In a servo's gear train, the first compound gear idles on another gear's shaft. This piece is its small half. Heights are from the thrust face of the bush below.

- Shaft: hardened, 1.19 mm, turning the same way at a ninth of the speed. A 0.1 fillet joins it to the next gear's underside.
- Space: 1.83 up to the underside of the next gear, which also takes thrust.
- Large half: a separate steel wheel, 0.7 wide with a 1.9 bore, at the bush end. The two must turn as one.
- Driven wheel: 26 teeth, module 0.3, 20°, profile shift -0.5, centres 5.1, at 1.03 to 1.63. Step 3.25:1.
- Load: 10 mN m at stall; up to 9,090 rpm, both ways, greased.

Yearly need: 6,000.

The step fixes 8 teeth. A profile shift of +0.5 limits undercut and matches the wheel's -0.5 at 5.1 centres. Tips are topped to 3.2.

10 mN m at 1.2 mm is 8 N, or about 140 MPa at the roots over 0.6 of face. Strength is easy, but wear at 9,090 rpm in teeth and bore calls for case-hardened 16MnCr5.

A hob cannot run out against the larger wheel, so this piece is hobbed alone. Below the teeth it has a plain 1.91 seat, 0.7 long, for the wheel to be pressed on and laser-welded before both are hardened.

It is 1.77 long, which leaves 0.03 at each end. The last 0.1 is a plain 1.91 hub, so the hub takes the thrust and the tooth ends do not rub. The 1.22 bore has 0.03 of play on the shaft and leaves 0.35 of wall under the seat. A 0.1 chamfer at its upper end clears the shaft's fillet.

The part in build123d (millimetres):

```python
"""First pinion. z = 0 is its lower end, 0.03 above the thrust face of the bush."""

import math
from build123d import *

BOTTOM_H = 7.3
MIDDLE_H = 15.7
DECK = BOTTOM_H + MIDDLE_H
EDGE_BREAK = 0.1
MODULE = 0.3
PRESSURE, SHIFT, BACKLASH = 20, 0.5, 0.007  # the backlash comes off each gear at the hob, and allows for its growth in hardening
WHEEL_W = {1: 0.7, 2: 0.6, 3: 0.8, 4: 1.8}
PINION_TEETH = {1: 8, 2: 9, 3: 8, 4: 10}
PINION_TIP_D = {8: 3.2, 9: 3.5, 10: 3.8}  # topped, to leave a land on the tips
SEAT_D, SEAT_PRESS = {8: 1.9, 9: 2.2, 10: 2.5}, 0.01
HUB, END_PLAY, WHEEL_GAP = 0.1, 0.03, 0.2  # a plain hub of the seat's size takes the thrust, so that no tooth's end rubs
RECESS_DEPTH = 1
SHAFT_OF, SHAFT_GEAR = {1: "A", 2: "B", 3: "A", 4: "B"}, {"A": 3, "B": 4}
BUSH_BORE, JOURNAL_PLAY, JOURNAL_R = {"A": 1.2, "B": 1.5}, 0.01, 0.1
IDLER_BORE = {"A": 1.22, "B": 1.52}
BUSH_L = {"A": 1.1, "B": 1.3}  # shaft A's lower seat opens into the motor's bore, so bush and journal end short of the motor's face
BUSH_FLANGE_T = 0.15
UPPER_AT = 30.2


def involute(angle):
    return math.tan(angle) - angle


def polar(radius, angle, origin=(0, 0)):
    return origin[0] + radius * math.cos(angle), origin[1] + radius * math.sin(angle)


FLOOR = {"A": DECK - RECESS_DEPTH, "B": DECK}
GEAR_AT = {n: FLOOR[SHAFT_OF[n]] + BUSH_FLANGE_T + END_PLAY for n in (1, 2)}
GEAR_AT[3] = GEAR_AT[2] + WHEEL_W[2] + WHEEL_GAP
GEAR_AT[4] = GEAR_AT[3] + WHEEL_W[3] + WHEEL_GAP
OUTPUT_WHEEL_AT = GEAR_AT[4] + WHEEL_W[4] + WHEEL_GAP
CEILING = {"A": OUTPUT_WHEEL_AT + BUSH_FLANGE_T + END_PLAY, "B": UPPER_AT}
THRUST_AT = {1: GEAR_AT[3], 2: GEAR_AT[4], 3: CEILING["A"] - BUSH_FLANGE_T, 4: CEILING["B"] - BUSH_FLANGE_T}
PINION_L = {n: THRUST_AT[n] - END_PLAY - GEAR_AT[n] for n in GEAR_AT}
JOURNAL_ENDS = {n: (GEAR_AT[n - 2] - BUSH_L[shaft] - GEAR_AT[n], PINION_L[n] + BUSH_L[shaft]) for shaft, n in SHAFT_GEAR.items()}


def tip_radius(teeth, shift):
    return PINION_TIP_D[teeth] / 2 if teeth in PINION_TIP_D else MODULE * (teeth / 2 + 1 + shift)


def root_radius(teeth, shift):
    return MODULE * (teeth / 2 - 1.25 + shift)


def half_tooth(teeth, shift, radius):
    """Half the angle that a tooth spans at that radius."""
    alpha = math.radians(PRESSURE)
    base = MODULE * teeth / 2 * math.cos(alpha)
    return (math.pi / 2 + 2 * shift * math.tan(alpha) - BACKLASH / MODULE) / teeth + involute(alpha) - involute(math.acos(min(1, base / radius)))


def gear_outline(teeth, shift):
    """Involute spur teeth, the first one on +x."""
    root, tip = root_radius(teeth, shift), tip_radius(teeth, shift)
    foot = max(root, MODULE * teeth / 2 * math.cos(math.radians(PRESSURE)))
    radii = [foot + (tip - foot) * share for share in (0, 0.1, 0.3, 0.6, 1)]
    left, right = ([polar(r, side * half_tooth(teeth, shift, r)) for r in radii] for side in (1, -1))
    with BuildSketch(mode=Mode.PRIVATE) as tooth:
        with BuildLine():
            Spline(*right)
            ThreePointArc(right[-1], (tip, 0), left[-1])
            Spline(*left)
            Polyline(left[0], (0, 0), right[0])
        make_face()
    with BuildSketch(mode=Mode.PRIVATE) as outline:
        Circle(root)
        with PolarLocations(0, teeth):
            add(tooth.sketch)
    return outline.sketch


def pocket(places, diameter, start, end, lead_in=0.0):
    """Flat-bottomed round holes from height start to height end, with a chamfered mouth."""
    r, way = diameter / 2, math.copysign(1, end - start)
    mouth = [(r + lead_in, start), (r, start + way * lead_in)] if lead_in else [(r, start)]
    turned(places, [(0, start), *mouth, (r, end), (0, end)], Mode.SUBTRACT)


def turned(places, profile, mode=Mode.ADD):
    """Revolves a half section of (radius, height) points about an upright axis at each place."""
    for x, y in places:
        with BuildSketch(Plane(origin=(x, y, 0), x_dir=(1, 0, 0), z_dir=(0, -1, 0)), mode=Mode.PRIVATE) as section:
            Polygon(*profile, align=None)
        revolve(section.sketch, Axis((x, y, 0), (0, 0, 1)), mode=mode)


def pinion_profile(n):
    """Half section of a pinion's blank: the wheel's seat with its lead-in, the teeth, and the thrust hub."""
    seat, tip, c = (SEAT_D[PINION_TEETH[n]] + SEAT_PRESS) / 2, PINION_TIP_D[PINION_TEETH[n]] / 2, EDGE_BREAK / 2
    return [(0, 0), (seat - c, 0), (seat, c), (seat, WHEEL_W[n]), (tip, WHEEL_W[n]), (tip, PINION_L[n] - HUB), (seat, PINION_L[n] - HUB), (seat, PINION_L[n]), (0, PINION_L[n])]


def journal_profile(n):
    """Half section of the shaft that a solid pinion is cut on."""
    r, (start, end), c = (BUSH_BORE[SHAFT_OF[n]] - JOURNAL_PLAY) / 2, JOURNAL_ENDS[n], EDGE_BREAK
    return [(0, start), (r - c, start), (r, start + c), (r, end - c), (r - c, end), (0, end)]


n = 1

with BuildPart() as pinion:
    turned([(0, 0)], [corner for corner in pinion_profile(n) if corner[0] < root_radius(PINION_TEETH[n], SHIFT)])
    extrude(Pos(0, 0, WHEEL_W[n]) * gear_outline(PINION_TEETH[n], SHIFT), PINION_L[n] - HUB - WHEEL_W[n])
    if n in JOURNAL_ENDS:
        turned([(0, 0)], journal_profile(n))
        rings = pinion.edges().filter_by(GeomType.CIRCLE).filter_by(lambda edge: edge.radius < BUSH_BORE[SHAFT_OF[n]] / 2).sort_by(Axis.Z)
        fillet(rings[2:4], JOURNAL_R)
    else:
        pocket([(0, 0)], IDLER_BORE[SHAFT_OF[n]], PINION_L[n], 0, JOURNAL_R)

result = pinion.part
```
